- Job: hang a 0.41 kg soldering head on an air cylinder's rod, so that the head can stay behind by 6 mm when the hot tip meets the work.
- Datum: the rod's end face, pointing down. The rod is 8 mm thick and has an M4 thread, 9 mm deep.
- A washer, 0.8 mm thick with a 4.3 mm bore, lies against the rod's end.
- Below it a light spring, 5.5 mm inside and 12 mm long as fitted, surrounds the coupling. It stands on a 1 mm washer with a 5.3 mm bore.
- That washer lies on the head's top face, 13.8 mm below the datum.
- The head has a T-slot, open to the front: mouth 5.6 mm wide through a 4 mm lip, chamber 15 mm wide and 9.5 mm high.
- If the head sticks, the rod pulls or pushes with 158 N.
- It must be tightened with a spanner. 300 a year.

The chamber is 9.5 mm high and the float must be 6 mm, so the button is 3.5 mm thick. At 10 mm across it cannot slip through the 5.6 mm mouth.

The shank is 5 mm thick. It passes the spring and the lower washer, and has 0.3 mm of play on each side in the mouth, so small errors of alignment do not press on the rod. Its length is the sum of lip, washer and spring: 4 + 1 + 12 = 17 mm. Its shoulder clamps the upper washer against the rod.

The M4 stud is 8 mm long and has a relief at the shoulder so that it screws home. The relief, 2.95 mm thick, is the weakest place: 158 N on 6.8 mm² is 23 MPa.

Stainless 303 turns cleanly and resists rust in flux fumes. The piece is turned from bar in one clamping, then two flats, 8 mm apart, are milled on the button for the spanner.

The model, in CadQuery:

```python
"""Coupling. Origin: middle of the shoulder, 0.8 mm below the rod's end face; z points up, into the rod."""

import cadquery as cq

PITCH = {3: 0.5, 4: 0.7, 5: 0.8, 6: 1, 8: 1.25, 28: 1}
WASHER = {4: (4.3, 9, 0.8), 5: (5.3, 10, 1), 6: (6.4, 12, 1.6)}  # bore, outside, thickness
SHANK_D = 5
STUD_L = 8
LIP_T = 4
BUTTON_D = 10
BUTTON_L = 3.5
BUTTON_FLATS = 8
FLOAT_SPRING_L = 12
SHANK_L = LIP_T + WASHER[5][2] + FLOAT_SPRING_L


def turned(*outline):
    """Revolves an outline of (diameter, z) about the z axis."""
    return (
        cq.Workplane("XZ")
        .polyline([(d / 2, z) for d, z in outline])
        .close()
        .revolve(360, (0, 0, 0), (0, 1, 0))
    )


def stud(m, z, length):
    """Outline of a thread with relief and chamfer, from its shoulder at z to its tip."""
    way, root = (1 if length > 0 else -1), m - 1.5 * PITCH[m]
    return [(root, z), (root, z + 2 * way), (m, z + 2 * way), (m, z + length - 0.6 * way), (m - 1.2, z + length), (0, z + length)]


coupling = turned(
    (0, -SHANK_L - BUTTON_L),
    (BUTTON_D, -SHANK_L - BUTTON_L),
    (BUTTON_D, -SHANK_L),
    (SHANK_D, -SHANK_L),
    (SHANK_D, 0),
    *stud(4, 0, STUD_L),
)

# spanner flats
flats = (
    cq.Workplane("XY", origin=(0, 0, -SHANK_L - BUTTON_L))
    .rarray(BUTTON_FLATS + 4, 1, 2, 1)
    .rect(4, BUTTON_D)
    .extrude(BUTTON_L)
)
coupling = coupling.cut(flats)

result = coupling
```
